Opposite its driven side, a servo carries a free disc that supports the second arm of a bracket. Design the bearing between that disc and the case. Heights in mm from the case's face.
- Axle on the case: aluminium, 5.97 diameter, ending at 2.95. A screw with a 7.2 collar tightens onto its end.
- Disc: anodised aluminium, over a 0.1 slip washer of 9.1 bore; height 0.15 to 2.55, bore 9.0, with a recess 12.4 across and 0.9 deep in the outer face. It must not come off.
- Bracket arm: lies on the disc, with a 12 centre hole.
- Side load up to 66 N; up to 60 rpm, mostly swinging to and fro.
- No lubrication in service, dry rooms.
- 1,500 a year.

Without lubrication, aluminium on aluminium would gall, so a plastic bush goes between. Acetal slides dry and turns cleanly from rod; 1,500 a year does not call for a mould. The load is light: 66 N over 8.9 × 1.3 mm is about 6 MPa. At 60 rpm the disc slides at 0.028 m/s; full load and full speed together would make 0.16 MPa·m/s, more than the 0.1 or so that dry acetal bears without pause. But the full load comes from the servo's full torque, which it gives only near standstill: the worst steady case, about half the load at half the speed, makes 0.04.

The body is 8.9 mm, with 0.1 mm of play in the disc. The bore is 6 mm for the 5.97 mm axle.

An 11.4 × 1.2 mm flange lies in the disc's recess and keeps the disc on, with 0.1 mm of air beneath it. The flange stands 0.4 mm out of the disc and fits inside the bracket's 12 mm hole.

The total height is 2.95 mm, level with the axle's end. The screw's collar therefore rests on the axle and overlaps the bush: it holds the bush in place, while the axle stops it from crushing the plastic or pinching the disc.

CAD program (build123d, mm):

```python
"""Idler bush. Stands on its flange: z = 0 is the flange's outer face, 2.95 from the case's face, and z runs toward the case.

PANEL_Z and BUSH_Z are measured from the middle of the case, which is BODY_D deep.
"""

import math
from build123d import *

BODY_D = 35.5
PANEL_Z = BODY_D / 2
EDGE = 0.2  # broken edges
LEAD = 0.3  # lead-in of seats
BUSH_FLANGE_D, BUSH_Z = 11.4, -20.7  # stands proud of the disc, so a bracket's rear cheek needs a centre hole of 12
BUSH_D, BUSH_FLANGE_T, IDLER_PLAY = 9, 1.2, 0.1
STUB_AXLE_D = 6
ON_BASE = (Align.CENTER, Align.CENTER, Align.MIN)


def turned(points):
    """The solid of a closed (radius, z) profile."""
    with BuildPart() as body:
        with BuildSketch(Plane.XZ) as section:
            with BuildLine():
                Polyline(*points, close=True)
            make_face()
        revolve(section.sketch, Axis.Z)
    return body.part


def seat(d, mouth, floor, lead=LEAD):
    """The room of a flat-bottomed bore with a lead-in at its mouth."""
    way = math.copysign(1, floor - mouth)
    return turned([(0, mouth), (d / 2 + lead, mouth), (d / 2, mouth + way * lead), (d / 2, floor), (0, floor)])


with BuildPart() as bush:
    Cylinder(BUSH_FLANGE_D / 2, BUSH_FLANGE_T, align=ON_BASE)
    Cylinder((BUSH_D - IDLER_PLAY) / 2, -PANEL_Z - BUSH_Z, align=ON_BASE)
    chamfer(bush.edges().group_by(Axis.Z)[-1], EDGE)
    add(seat(STUB_AXLE_D, -PANEL_Z - BUSH_Z, 0, EDGE), mode=Mode.SUBTRACT)

result = bush.part
```
